Please design the middle fin block of a processor cooler. It stands on a flat copper base, 120 mm long, and air enters at both ends. Take the centre of the base's top face as datum, x along the air. Neighbouring fin blocks butt against yours at y = ±15.7 mm and run out to ±39.7. A cover closes the top 10.4 mm up. It has a 52 mm suction hole centred at (0, -2.5), and all the air leaves there, including the air from the neighbours' outermost channels. A spinning hub, 34 mm across, hangs in that hole, and its lowest point is 9.6 mm above the base. Your block sheds about half of 225 W into some 5 l/s of air at 35 °C. It must take heat from the base with as little resistance as possible. We build 20,000 coolers a year, one block in each.

The block is 27 copper fins of 0.2 mm strip at 1.2 mm pitch, which makes 26 × 1.2 + 0.2 = 31.4 mm and fills the space between the neighbours. Copper solders straight to the base. At 540,000 fins a year, stamping and zipping them in a progressive die pays.

Each fin is 120 mm long and 10.1 mm high, 0.3 mm under the cover. A flange along the whole bottom edge sets the pitch and gives the solder a broad face. Two top flanges, 34 mm long each, close the channels towards the ends. The 27th fin stays flat: flanges on it would reach 1 mm into the neighbour, whose own flanges meet it there.

Two tongues on each flange zip the fins: if the flanges only butted, nothing would hold the block together before it is soldered. Each tongue is a T with a head 3 mm wide. The die presses it from outside into a slot in the next fin, where the head hooks behind that fin by 0.45 mm on either side. The top and bottom tongues enter from opposite sides, so a fin can't slip off both. They lie flush with the flange, to keep the solder face flat. The 27th fin has no flange to take the heads, which would stand 0.4 mm out into the neighbour. So the tongues there have none: they end flush with its outer face and are staked in its slots.

Between the two top flanges the fin drops by 5 mm, from 52 mm wide at the top to 28 mm at the floor. Air from the outer channels can then cross the block to the suction hole, and the hub's lowest point stays 4.5 mm clear. The plates give 27 × 2 × 1,012 mm², or about 0.055 m².

The part in FreeCAD (millimetres):

```python
"""Centre fins, drawn on their side: x runs along the air, y is the height above the base, and z runs across the block, from the brief's y = 15.7 (z = 0) to y = -15.7."""

import FreeCAD as App
import Part
from FreeCAD import Vector

LENGTH = 120
FIN_T, FIN_PITCH, FIN_H = 0.2, 1.2, 10.1
CENTRE_FINS = 27
VALLEY_TOP, VALLEY_FLOOR, VALLEY_H = 52, 28, 5  # leads the outer channels to the suction hole
NECK_W, HEAD_W, HEAD_L, SLOT_GAP = 2, 3, 0.4, 0.05  # T-shaped tongues that zip the fins


def fin_outline(length):
    """A fin's corners, and the three edges that carry a flange."""
    right = [(length / 2, 0), (length / 2, FIN_H), (VALLEY_TOP / 2, FIN_H), (VALLEY_FLOOR / 2, FIN_H - VALLEY_H)]
    corners = right + [(-x, y) for x, y in reversed(right)]
    return corners, [(corners[-1], corners[0]), (corners[2], corners[1]), (corners[-2], corners[-3])]


def locks(flanges, z, width, height, depth):
    """Blocks from z up, at the two places on each flange where it locks into the next fin."""
    blocks = []
    for (x0, y), (x1, _) in flanges:
        for x in ((3 * x0 + x1) / 4, (x0 + 3 * x1) / 4):
            corner = Vector(x - width / 2, min(y, FIN_H - height), z)
            blocks.append(Part.makeBox(width, height, depth, corner))
    return Part.makeCompound(blocks)


def at_fins(shape, fins):
    """Copies of a shape at the fins with these numbers, counted from 0."""
    return Part.makeCompound([shape.translated(Vector(0, 0, i * FIN_PITCH)) for i in fins])


length = LENGTH
count = CENTRE_FINS
flanged = CENTRE_FINS - 1

corners, flanges = fin_outline(length)

strips = []
for (x0, y), (x1, _) in flanges:
    strips.append(Part.makeBox(x1 - x0, FIN_T, flanged * FIN_PITCH, Vector(x0, min(y, FIN_H - FIN_T), 0)))

outline = Part.makePolygon([Vector(x, y, 0) for x, y in corners + corners[:1]])
fin = Part.Face(outline).extrude(Vector(0, 0, FIN_T))
part = Part.makeCompound(strips).fuse(at_fins(fin, range(count)))

# all fins are slotted alike, and the first one's slots stay empty
slot_w, slot_h = NECK_W + 2 * SLOT_GAP, FIN_T + SLOT_GAP
slots = locks(flanges, 0, slot_w, slot_h, FIN_T).fuse(locks(flanges, FIN_T, HEAD_W + 2 * SLOT_GAP, slot_h, HEAD_L + SLOT_GAP))
part = part.cut(at_fins(slots, range(count)))

# each tongue's neck passes through the next fin, and its head hooks behind it
tongues = locks(flanges, 0, NECK_W, FIN_T, FIN_T).fuse(locks(flanges, FIN_T, HEAD_W, FIN_T, HEAD_L))
part = part.fuse(at_fins(tongues, range(1, flanged)))

# in the last fin they have no heads, and staking spreads them to the slots' width
staked = locks(flanges, 0, slot_w, FIN_T, FIN_T)
part = part.fuse(at_fins(staked, [flanged]))

result = part.removeSplitter()
Part.show(result)
```
